The limb, in its liner, should meet one smooth surface inside a prosthetic socket. The outer shell cannot give that: at its bottom is an open well over a fixing nut. Design the lining that goes in after the nut is tight, and stays in.

The shell's inside is known from the wearer's scan, tapers toward the bottom and follows the same brim line. It leans 5 degrees to the outer side, while the well stands upright. Heights are from the socket's lower edge. The nut's top is at 26 mm. The well over it is 34.6 mm across up to 27 mm, then widens by 8 degrees a side until it runs out in the shell's bowl. Air must pass from the limb to a 4 mm hole in the centre of the nut's stub.

The shell carries the structural load. The lining passes on pressure, most of it at the rear edge, which supports the hollow of the knee. Sweat is constant. 200 a year, each for a different limb.

A lining backed everywhere by a stiff shell can be thin. I make it 1.5 mm, printed in PA12 powder, since every limb differs. It lies on its side in the printer.

The outside follows the shell with 0.2 mm left for adhesive. The taper centres it as it slides down, so it finds its seat without a jig.

At the bottom a solid boss fills the well and stops 0.2 mm above the nut. The limb's end then rests on a closed floor and not on a thin skin over a hole. The boss has the well's own 8 degree slope, which is more than the shell's 5 degree lean, so it goes in from above along that lean. A 4 mm hole through the floor meets the one in the stub.

At the rear lip, around 118 mm up, the wall grows inward by about 1.7 mm, where the knee's hollow presses most. The program adds 2 mm there, and its smoothing takes off the rest. The brim is trimmed on the shell's line and its edges are rounded by 0.6 mm.

CAD program (FreeCAD, mm):

```python
"""Inner socket."""

import math
import FreeCAD as App
import Part
from FreeCAD import Vector

SOCKET_PLATE_H = 16
AIR_PORT_D = 4
PLATE_GAP = 0.3
NUT_D = 34
NUT_TOP = 26
NUT_DRAFT = 8
SOCKET_ROWS = [(6, -35, 37, 35, 2), (13, -35, 41, 35, 2), (19, -33, 47, 35, 2), (27, -29, 57, 38, 2.1), (37, -26, 66, 41, 2.1), (49, -24, 72, 44, 2.15),
               (69, -29, 75, 47.5, 2.2), (95, -37, 79, 52, 2.25), (118, -50, 85, 55, 2.3), (143, -54, 97, 57.5, 2.3), (164, -54, 99, 58.5, 2.3), (192, -54, 104, 59, 2.3)]
ADDUCTION = 5  # the socket leans to the outer side, which brings the wearer's weight over the middle of the sole
SOCKET_BOWL = [(26, 8, 32, 12, 2), (29, -4, 45, 23, 2), (34, -13, 55, 31, 2.1), (41, -18, 63, 37, 2.1)]  # the room's end
SOCKET_WALL, INNER_WALL, BOND_GAP = 3, 1.5, 0.2  # bonded into one wall; the inner socket finds its seat on the taper
LIP_Z, LIP_PAD = 118, 2  # the inner socket is thicker at the rear lip, which bears on the hollow of the knee
BRIM = [(0, 121), (9, 118), (17, 109), (26, 102), (33, 110), (38, 125), (43, 147), (47, 162), (54, 173), (66, 181), (86, 185), (112, 181), (140, 169), (160, 164), (180, 164)]
BRIM_X = 24
INNER_EDGE = 0.6


def polar(r, angle):
    return r * math.cos(math.radians(angle)), r * math.sin(math.radians(angle))


def signed(value, power):
    return math.copysign(abs(value) ** power, value)


def lengths(points):
    """The length of the line through points, up to each of them."""
    run = [0.0]
    for a, b in zip(points, points[1:]):
        run.append(run[-1] + math.dist(a, b))
    return run


def spline(points, start, end):
    """A cubic spline through points at the parameters 0, 1, 2..., with the given derivatives at its ends."""
    n = len(points) - 1
    poles = [points[0], points[0] + start * (1 / 3), *points[1:-1], points[-1] - end * (1 / 3), points[-1]]
    for _ in range(40):  # each round brings the curve at least twice as close to the points
        for i in range(1, n):
            a = 1 / 4 if i == 1 else 1 / 6
            b = 1 / 4 if i == n - 1 else 1 / 6
            poles[i + 1] = (points[i] - poles[i] * a - poles[i + 2] * b) * (1 / (1 - a - b))
    curve = Part.BSplineCurve()
    curve.buildFromPolesMultsKnots(poles, [4] + [1] * (n - 1) + [4], [float(k) for k in range(n + 1)], False, 3)
    return curve.toShape()


def oval(top, bottom, y0, y1, n_top, n_bottom, widest, crest, count=28):
    """A closed smooth section in the plane that stands square to XZ through top and bottom (x, z)."""
    y, half, fine = (y0 + y1) / 2, (y1 - y0) / 2, []
    for k in range(361):
        t = math.radians(k)
        n = n_top if math.sin(t) > 0 else n_bottom
        rise = signed(round(math.sin(t), 12), 2 / n)
        f = widest + rise * (1 - widest if rise > 0 else widest)
        fine.append((bottom[0] + (top[0] - bottom[0]) * f, y + (crest - y) * max(rise, 0) ** 2 + half * signed(round(math.cos(t), 12), 2 / n), bottom[1] + (top[1] - bottom[1]) * f))
    points = []
    for quarter in range(4):
        part = fine[quarter * 90:quarter * 90 + 91]
        run = lengths(part)
        for k in range(count // 4):
            s = run[-1] * k / (count // 4)
            i = sum(r <= s for r in run) - 1
            a, b = Vector(*part[i]), Vector(*part[i + 1])
            points.append(a + (b - a) * ((s - run[i]) / (run[i + 1] - run[i])))
    up, points = Vector(top[0] - bottom[0], 0, top[1] - bottom[1]).normalize(), points + points[:2]
    ways = {k: way * ((points[k + 1] - points[(k - 1) % count]).Length / 2) for k, way in ((0, up), (count // 2, up * -1), (3 * count // 4, Vector(0, 1, 0)), (count, up))}
    return Part.Wire([spline(points[a:b + 1], ways[a], ways[b]) for a, b in zip(ways, list(ways)[1:])])


def even(rows, count):
    """Rows at even steps, on curves that pass through the given ones and never overshoot them."""
    steps = [max(math.dist(a[0:2], b[0:2]), math.dist(a[2:4], b[2:4]), abs(a[4] - b[4]), abs(a[5] - b[5])) for a, b in zip(rows, rows[1:])]
    rates = [[(v - u) / h for u, v in zip(a, b)] for a, b, h in zip(rows, rows[1:], steps)]
    slopes = [rates[0], *([2 * p * q / (p + q) if p * q > 0 else 0 for p, q in zip(a, b)] for a, b in zip(rates, rates[1:])), rates[-1]]
    out = []
    for i in range(count):
        s, k = i * sum(steps) / (count - 1), 0
        while k < len(steps) - 1 and s > steps[k]:
            s, k = s - steps[k], k + 1
        t, h = s / steps[k], steps[k]
        out.append([(1 + 2 * t) * (1 - t) ** 2 * a + t * (1 - t) ** 2 * h * p + t * t * (3 - 2 * t) * b + t * t * (t - 1) * h * q for a, b, p, q in zip(rows[k], rows[k + 1], slopes[k], slopes[k + 1])])
    return out


def sections(rows, wall=0, points=28):
    """The wires of a loft through rows; with wall, those of the room that lies so far inside."""
    out = []
    for k, r in enumerate(rows):
        a, b = rows[max(k - 1, 0)], rows[min(k + 1, len(rows) - 1)]
        top, bottom = (Vector(b[i] - a[i], b[i + 1] - a[i + 1], 0).normalize() * wall for i in (0, 2))
        out.append(oval((r[0] + top.y, r[1] - top.x), (r[2] - bottom.y, r[3] + bottom.x), r[4] + wall, r[5] - wall, *r[6:], points))
    return out


def socket_y(z):
    """The socket's middle at a height."""
    return -max(z - SOCKET_PLATE_H, 0) * math.tan(math.radians(ADDUCTION))


def socket_sections(rows, wall=0):
    rows = even([(rear, z, front, z, socket_y(z) - half, socket_y(z) + half, n, n, 0.53, socket_y(z)) for z, rear, front, half, n in rows], 30)
    for _ in range(2):
        rows = rows[:5] + [[(u + 2 * v + w) / 4 for u, v, w in zip(*rows[k - 1:k + 2])] for k in range(5, len(rows) - 1)] + rows[-1:]
    return sections(rows, wall, 20)


def nut_well(r, z):
    """The well over the nut, from the height z up; a boss of the inner socket fills it."""
    top = SOCKET_ROWS[5][0]
    points = [(0, z), (r, z), (r, NUT_TOP + 1), (r + (top - NUT_TOP - 1) * math.tan(math.radians(NUT_DRAFT)), top), (0, top), (0, z)]
    profile = Part.Face(Part.makePolygon([Vector(x, 0, height) for x, height in points]))
    return profile.revolve(Vector(0, 0, 0), Vector(0, 0, 1), 360)


def above_brim():
    """What is trimmed off the socket: the cut runs level from the inside out, all round."""
    line = BRIM + [(360 - angle, z) for angle, z in BRIM[-2:0:-1]]
    run = lengths(line + [(360, line[0][1])])
    curves = []
    for r in (25, 110):
        curve = Part.BSplineCurve()
        points = [Vector(BRIM_X - polar(r, angle)[0], socket_y(z) + polar(r, angle)[1], z) for angle, z in line]
        curve.interpolate(Points=points, PeriodicFlag=True, Parameters=run)
        curves.append(curve)
    inner, outer = curves
    return inner.makeRuledSurface(outer).toShape().extrude(Vector(0, 0, 120))


def brim_face(socket):
    return max(socket.Faces, key=lambda face: face.BoundBox.ZMin)


def loft(wires):
    return Part.makeLoft(wires, True, False, False, 8)


LIMB_ROWS = SOCKET_BOWL + [(z, rear + SOCKET_WALL, front - SOCKET_WALL, half - SOCKET_WALL, n) for z, rear, front, half, n in SOCKET_ROWS[5:]]
PADDED_ROWS = [(z, rear + LIP_PAD * (z == LIP_Z), *rest) for z, rear, *rest in LIMB_ROWS]

inner = loft(socket_sections(LIMB_ROWS, BOND_GAP))
inner = inner.fuse(nut_well(NUT_D / 2 + PLATE_GAP - BOND_GAP, NUT_TOP + BOND_GAP)).removeSplitter()
inner = inner.cut(loft(socket_sections(PADDED_ROWS, BOND_GAP + INNER_WALL)))
inner = inner.cut(above_brim())
inner = inner.cut(Part.makeCylinder(AIR_PORT_D / 2, SOCKET_BOWL[-1][0]))
brim = brim_face(inner)
inner = inner.makeFillet(INNER_EDGE, [e for e in brim.Edges if not e.isSeam(brim)])

result = inner
Part.show(result)
```
